Inside a servo motor's front flange, something must clamp the outer ring of a ball bearing so that the shaft has no end play. Heights run rearward from the bearing's rear face, centred on the shaft.
- Bearing: outer ring from 29.4 to 35 mm diameter; seal and inner ring inside that must stay free.
- Four M3 screws come through the flange from the front, at radius 20.4 mm, 30° and every 90°. Nobody can reach a nut behind. Each pulls about 830 N at 0.5 N m.
- The flange has a nest of radius 19.65 mm, widened to radius 3.35 mm round each screw; it ends 0.2 mm in front of the bearing's rear face.
- Room behind: 3.6 mm, in a pocket that the stator's potting leaves between the coils, of radius 20.1 mm, widened to radius 3.8 mm round each screw. A 34 mm disc turns 3.9 mm behind.
- Thrust on the bearing: 98 N.
- Quantity: 30,000 a year.

The screws can't meet nuts, so the plate carries the threads itself. It is a flat steel ring with four ears, which a progressive die blanks at this volume; the M3 holes are then drilled and tapped.

Thickness follows from the screws. Each pulls 830 N about 3.4 mm outside the bearing's flat face, which ends near radius 17 mm where its edge is rounded. Counted on the ear's 6.4 mm width alone, 3 mm of steel sees 830 × 3.4/(6.4 × 3²/6) = 294 MPa, under the 355 MPa yield of S355. At 2 mm it would be 660 MPa. Three millimetres also gives six threads and leaves 0.6 mm of the room behind.

The bore is 30 mm, so the plate presses on the outer ring and clears the seal. The outside is 39 mm with ears of 3.2 mm radius, which leaves 0.15 mm of play in the nest. The nest keeps the ears in line with the screws.

CAD program (build123d, mm):

```python
"""Bearing plate. Clamps the front bearing's outer ring in the flange; its ears lie between the coils."""

import math
from functools import cache
from build123d import *

PLATE_SCREW_R, PLATE_SCREW_ANGLE = 20.4, 30
PLATE_T, PLATE_OD, PLATE_ID, PLATE_EAR = 3, 39, 30, 3.2


def polar(r, angle):
    return r * math.cos(math.radians(angle)), r * math.sin(math.radians(angle))


def around(points, count):
    """Corners (x, y[, radius]) repeated evenly round the origin."""
    turns = [polar(1, 360 * k / count) for k in range(count)]
    return [(round(x * c - y * s, 6), round(x * s + y * c, 6), *rest) for c, s in turns for x, y, *rest in points]


PLATE_SCREWS = around([polar(PLATE_SCREW_R, PLATE_SCREW_ANGLE)], 4)


@cache
def plate_outline(grow=0.0):
    rim = PLATE_OD / 2 + grow
    with BuildSketch() as plan:
        Circle(rim)
        with Locations(*PLATE_SCREWS):
            Circle(PLATE_EAR + grow)
        fillet([v for v in plan.vertices() if abs(math.hypot(v.X, v.Y) - rim) < 0.01 and abs(v.Y) > 0.01], 2 - grow)
    return plan.sketch


with BuildPart() as plate:
    extrude(plate_outline(), amount=PLATE_T)
    Hole(PLATE_ID / 2)
    with Locations(*PLATE_SCREWS):
        Hole(1.5)  # M3

result = plate.part
```
